- Job: close the rear end of an arched sheet hood over a plasma chamber, and let the chamber's cooling air out.
- Datum: the hood's centre line and its lower edge, as (across, up).
- Hood shell: the inside runs upright from (±85.5, 0) to (±85.5, 210.1), then straight to (±77.3, 214), then in an arc over (0, 231.5). The lower bends have an inside radius of 1.5. The plate's outer face is flush with the shell's rear end.
- Air: a small axial fan drives 20 m³/h, which carries off up to 100 W. It has little pressure to spare.
- Safety: a 12 mm test finger must not get in.
- Load: only hands that push on it when the hood is taken off.
- Indoors, on a laboratory bench.
- One per machine, 80 a year.

The shell settles the outline; what remains to be designed is the air outlet. The plate is flat 1.5 mm DC01, so the laser cuts outline and slots together and nothing is folded. Its edge is left square for a TIG seam, dressed flush, and the hood is powder coated after welding.

There are 26 upright slots, 45 × 5, in two rows of 13. Each opens 220 mm², 5,700 in all. At 20 m³/h the air leaves at 0.00556 / 0.0057 = 1 m/s, which costs the fan very little pressure. A slot 5 wide keeps out the 12 mm finger.

The slots are 10 apart, which leaves bars 5 wide. A 10 mm web between the rows keeps these bars short. Single slots over the same height would be 100 long, and their bars would give about (100 / 45)³ = 11 times as much under a hand.

CAD program (CadQuery, mm):

```python
"""Hood back, in the machine's coordinates.

The hood's centre line is at x = 503, its lower edge at z = 287 and the plate's outer face at y = 570.
"""

import math
import cadquery as cq

WIDTH, DEPTH, HEIGHT = 590, 570, 520
SKIN = 1.5
HOOD_X = 416
HOOD_Z = 287
EAVES_Z = 498
EAVES_FLAT = 10  # straight between the eaves' bend and the rolled arch
LOUVRE_L, LOUVRE_W, LOUVRE_PITCH, LOUVRE_ROW = 45, 5, 10, 55
HOOD_LOUVRES = (13, 2)
HOOD_LOUVRES_Z = 437.5
AXIS_X = (HOOD_X + WIDTH) / 2

# The hood's section, a skin inside its outer face: upright walls, a bend, a short straight and the arch.
half, rise = (WIDTH - HOOD_X) / 2, HEIGHT - EAVES_Z
lean = 2 * math.atan(rise / half)
for _ in range(20):
    lean = 2 * math.atan((rise - EAVES_FLAT * math.sin(lean)) / (half - EAVES_FLAT * math.cos(lean)))
eaves = (half - SKIN, EAVES_Z - SKIN * math.tan(math.pi / 4 - lean / 2))
spring = (
    half - EAVES_FLAT * math.cos(lean) - SKIN * math.sin(lean),
    EAVES_Z + EAVES_FLAT * math.sin(lean) - SKIN * math.cos(lean),
)
right = [(AXIS_X + x, z) for x, z in ((eaves[0], HOOD_Z), eaves, spring)]
left = [(2 * AXIS_X - x, z) for x, z in right[::-1]]

plate = (
    cq.Workplane("XZ", origin=(0, DEPTH, 0))
    .polyline(left + right)
    .threePointArc((AXIS_X, HEIGHT - SKIN), left[0])
    .close()
    .extrude(SKIN)
    .edges("|Y")
    .filter(lambda e: abs(e.Center().z - eaves[1]) < 0.01)
    .fillet(SKIN)
)

# outlet for the air that cools the chamber
plate = (
    plate.center(AXIS_X, HOOD_LOUVRES_Z)
    .rarray(LOUVRE_PITCH, LOUVRE_ROW, *HOOD_LOUVRES)
    .slot2D(LOUVRE_L, LOUVRE_W, 90)
    .cutBlind(SKIN)
)

result = plate
```
